Three spray hoods hang behind a tractor, each on a vertical sliding tube. This part is the foot of that tube, and the hood is detachable from it. Thirty a year.

Datum is the tube's axis.
- The 50 mm square tube stands on top and must be able to drain.
- The lifting cylinder's two lugs stand 90 mm ahead. Each is 10 mm thick with 26 mm between them, and their feet are 56 mm long.
- A clamping block, 96 mm wide and 40 mm deep, sits 165 mm behind. A 20 mm nozzle rod passes down through its middle.
- The hood lies flat underneath, with 11 mm of sheet and bar to be clamped. Both have a 10 mm drain hole on the axis. Below that, a skid's leg, 40 mm wide and 60 mm long, is centred 55 mm ahead of the axis.

The working load is 2 kN down on the tube, held by the cylinder. Mud and weedkiller get everywhere.

Everything here stands on one flat face, so a single plate will do: 15 mm S355, laser-cut, drilled and tapped.

Thread length sets the thickness more than strength does. The hood is bolted on from below with four M8 × 25. After 11 mm of hood, 14 mm of each bolt is left for the plate. The load gives at most 2 kN × 90 mm = 0.18 kN m, which is 37 MPa on a section of 130 × 15 mm.

The bolts sit 48 mm to each side, 10 and 100 mm ahead of the axis. There they pass the skid's leg below and the lugs above.

The plate runs from 191 mm behind the axis to 130 mm ahead. It tapers to 108 mm at the rear, which leaves a 6 mm ledge round the clamping block for its weld. A 22 mm hole passes the nozzle rod, and a 10 mm hole under the tube lets water out.

CAD program (build123d, mm):

```python
"""Shoe. The tube's axis, the datum, stands at x = 0, y = LIFT_Y; y points ahead, and the plate's underside is z = 0."""

from build123d import *

DRAIN_D = 10  # under the tube
LIFT_Y = -215
LIFT_RAM_Y = -125
SHOE_T = 15
SHOE_HALF, SHOE_BOLTS = 65, [(x, y) for x in (-48, 48) for y in (-205, -115)]  # ahead of and behind the skid's leg, through the hood's bar and sheet
LANCE_Y = -380
LANCE_D = 20
LANCE_BLOCK = (40, 40, 96)
Z = Vector(0, 0, 1)
CUT = Mode.SUBTRACT


def outline(points, plane=Plane.XY):
    """A closed sketch through (x, y) corners; a third number rounds that corner."""
    with BuildSketch() as sketch:
        clockwise = sum(a[0] * b[1] - a[1] * b[0] for a, b in zip(points, points[1:] + points[:1])) < 0
        Polygon(*[p[:2] for p in (points[::-1] if clockwise else points)], align=None)
        for x, y, *radius in points:
            if radius:
                fillet(sketch.vertices().sort_by_distance((x, y, 0))[0], radius[0])
    return plane * sketch.sketch


def mirrored(half):
    """The corners of an outline that is symmetric about x = 0, from its right half."""
    return half + [(-x, *rest) for x, *rest in half[::-1] if x]


def plate(points, thick, plane=Plane.XY, mode=Mode.ADD):
    extrude(outline(points, plane), amount=thick, dir=plane.z_dir, mode=mode)


def boss(points, way, d, long, mode=Mode.ADD):
    with Locations(*[Plane(origin=Vector(*p), z_dir=way) for p in points]):
        Cylinder(d / 2, long, align=(Align.CENTER, Align.CENTER, Align.MIN), mode=mode)


def holes(points, way, d, deep):
    boss(points, way, d, deep, CUT)


with BuildPart() as shoe:
    plate(mirrored([(LANCE_BLOCK[2] / 2 + 6, LANCE_Y - 26, 6), (SHOE_HALF, -260, 20), (SHOE_HALF, LIFT_RAM_Y + 40, 12)]), SHOE_T)
    holes(SHOE_BOLTS, Z, 8, SHOE_T)
    holes([(0, LANCE_Y)], Z, LANCE_D + 2, SHOE_T)
    holes([(0, LIFT_Y)], Z, DRAIN_D, SHOE_T)  # drains the tube

result = shoe.part
```
